A toy robot's head clicks onto a round knob and turns on it freely. This slide holds it there until a button on the back is pressed. Datum: the neck's axis, on the flat bed that carries the slide; y is to the rear.

The knob's rim is 34.4 mm across, its underside at z 3.8, over a 26 mm neck. Above, it tapers to 24.4 at z 10.9. The bed has a 35 mm hole. Side rails stand 45 mm apart, and lips at z 4.0 reach 2.5 mm in over the front. A wall at y −22 stops the slide after 4.5 mm, and has a 12.4 mm guide notch.

A spring, 8.4 mm across, pushes rearwards from y 12 at z 19.4. The button's boss is screwed on at y 40.5, same height. A hood over the knob, 35.8 mm wide inside and up to z 12.5, is open at y 25. Close it against fingers.

A pull on the head is 90 N. 300,000 a year.

The slide must move easily by hand yet hold 90 N. Acetal slides well on the bed without grease, and moulding joins plate, riser and shutter.

The plate is 3.65 mm thick and 44 wide, with a 12 mm nose in the guide notch. Its round eye, 36.2 mm across, sits 4.5 mm behind the neck's axis. At rest its front edge reaches 3.6 mm under the knob's rim. Pressed by the full 4.5 mm, the eye is centred and clears the rim by 0.9 mm all round. A pull presses that edge down about 2 mm inside the rim of the bed's hole, so the plate bends over a short lever only. A 1 mm lead-in under the eye lets the knob's cone push the slide aside when the head is put on.

At the rear a riser takes the spring on one face and the button's boss on the other, with an open slot for the screw. Two gussets brace it. A 1.6 mm shutter, 35.7 mm wide, closes the hood.

CAD program (CadQuery, mm):

```python
"""Neck latch. Its eye catches under the neck knob until the button pushes it forward. The bed that carries it lies at z 129.1 here, not at 0; x and y are from the neck's axis."""

import cadquery as cq

WALL = 2.5
RIB = 1.4
FINE = 0.6  # degrees, on ribs and bores
CLEAR = 3.3
POST_D = 34.4
ROD_Z = (71, 141.6)
CARRIER_Y = (-24, -22)
RELEASE_Z = 148.5
LATCH_Z = (129.1, 132.75)
LATCH_TRAVEL = 4.5
LATCH_RISER = 38
LATCH_SPRING_Z = RELEASE_Z
LATCH_W = 44
HOOD_W = 35.8

NECK_HOLE = POST_D + 0.6

nose, eye, z0, z1 = CARRIER_Y[1] + LATCH_TRAVEL, NECK_HOLE / 2 + 0.6, *LATCH_Z

# plate, with a tongue at the front
plate = (
    cq.Sketch()
    .polygon([
        (-LATCH_W / 2, nose),
        (LATCH_W / 2, nose),
        (LATCH_W / 2, 24),
        (9, LATCH_RISER + WALL),
        (-9, LATCH_RISER + WALL),
        (-LATCH_W / 2, 24),
        (-LATCH_W / 2, nose),
    ])
    .vertices(">>Y[1]").fillet(6)
    .reset()
    .vertices("<Y").fillet(3)
    .reset()
)
front = CARRIER_Y[0] - 2
tongue = (
    cq.Sketch()
    .polygon([(-6, front), (6, front), (6, nose + 2), (-6, nose + 2), (-6, front)])
    .vertices("<Y").fillet(1)
    .reset()
)
latch = (
    cq.Workplane("XY", origin=(0, 0, z0))
    .placeSketch(plate)
    .extrude(z1 - z0, taper=FINE)
    .union(
        cq.Workplane("XY", origin=(0, 0, z0))
        .placeSketch(tongue)
        .extrude(z1 - z0, taper=FINE)
    )
)

# eye
latch = latch.cut(
    cq.Workplane("XZ", origin=(0, LATCH_TRAVEL, 0))
    .polyline([(0, z0), (eye + 1, z0), (eye, z0 + 1), (eye + 0.04, z1), (0, z1)])
    .close()
    .revolve(360, (0, 0, 0), (0, 1, 0))
)

# riser, with a slot open at the top
top = LATCH_SPRING_Z + 5.5
latch = latch.union(
    cq.Workplane("XY", origin=(0, LATCH_RISER + WALL / 2, z0))
    .rect(14, WALL + 0.4)
    .extrude(top - z0, taper=FINE)
)
slot = (
    cq.Sketch()
    .polygon([
        (-CLEAR / 2, LATCH_SPRING_Z - CLEAR / 2),
        (CLEAR / 2, LATCH_SPRING_Z - CLEAR / 2),
        (CLEAR / 2 + 0.1, top + 1),
        (-CLEAR / 2 - 0.1, top + 1),
        (-CLEAR / 2, LATCH_SPRING_Z - CLEAR / 2),
    ])
    .vertices("<Y").fillet(1.6)
    .reset()
)
latch = latch.cut(
    cq.Workplane("XZ", origin=(0, LATCH_RISER + WALL + 1, 0))
    .placeSketch(slot)
    .extrude(WALL + 2)
)

shutter, wide = LATCH_TRAVEL + eye + 0.1, HOOD_W / 2 - 0.05  # it closes the back of the hood
hood = (
    cq.Workplane("XY", origin=(0, 0, z0))
    .box(2 * wide + 0.2, 2 * LATCH_RISER, ROD_Z[1] - 0.2 - z0, centered=(True, True, False))
    .edges("|Y and >Z")
    .fillet(2.4)
)
latch = latch.union(
    cq.Workplane("XY", origin=(0, shutter + 0.8, z1))
    .rect(2 * wide, 1.6)
    .extrude(ROD_Z[1] - 0.3 - z1, taper=FINE)
    .intersect(hood)
)

# gussets
gusset_y = (shutter + 0.5, LATCH_RISER + 1)
slope = (
    cq.Workplane("YZ")
    .polyline([(shutter, z0), (LATCH_RISER + 1, z0), (LATCH_RISER + 1, z1 + 12), (shutter, z1 + 2)])
    .close()
    .extrude(9, both=True)
)
for x in (-6, 6):
    latch = latch.union(
        cq.Workplane("XY", origin=(x, sum(gusset_y) / 2, z0))
        .rect(RIB, gusset_y[1] - gusset_y[0])
        .extrude(top - z0, taper=FINE)
        .intersect(slope)
    )

result = latch
```
